A vise's handle slides through a hole in its screw head, and a collar at each end keeps it from falling out. With two on every vise, that makes 10,000 a year.

- Handle rod: 8 mm across, of unhardened steel, with a 5.9 mm spigot at each end.
- Screw head: 8.3 mm cross hole in a round 24 mm head. The collar strikes it whenever the handle drops.
- The collar must stay on for good, without a thread or glue that could give way.
- The user's palm pushes on it, so it should be comfortable.
- Garage damp.

At 10,000 a year this should be a plain bar-lathe part, so I choose free-cutting 11SMnPb30 and nickel plate it.

An outside diameter of 12 mm overlaps the 8.3 mm hole by almost 2 mm all round, enough to stop the handle safely. The length is 7 mm. The 6 mm bore slips over the spigot, and the collar's inner face sits against the rod's 1 mm shoulder.

On the outside the bore is countersunk at 90° to 7.6 mm. The spigot's tip spreads into it and finishes flush, so the joint locks by shape and nothing stands out under the palm. Chamfers of 0.8 mm take the edge off both ends and still leave 1.4 mm of flat round the rivet.

CAD program (OpenSCAD, mm):

```openscad
// Collar.

$fn = 96;

collar_d = 12;
collar_l = 7;
collar_bore = 6;
collar_edge = 0.8;
rivet_d = 7.6;

csk_depth = (rivet_d - collar_bore) / 2;  // 90 degree countersink

rotate_extrude()
    polygon([
        [collar_bore / 2, -collar_l],
        [collar_d / 2 - collar_edge, -collar_l],
        [collar_d / 2, -collar_l + collar_edge],
        [collar_d / 2, -collar_edge],
        [collar_d / 2 - collar_edge, 0],
        [rivet_d / 2, 0],
        [collar_bore / 2, -csk_depth]
    ]);
```
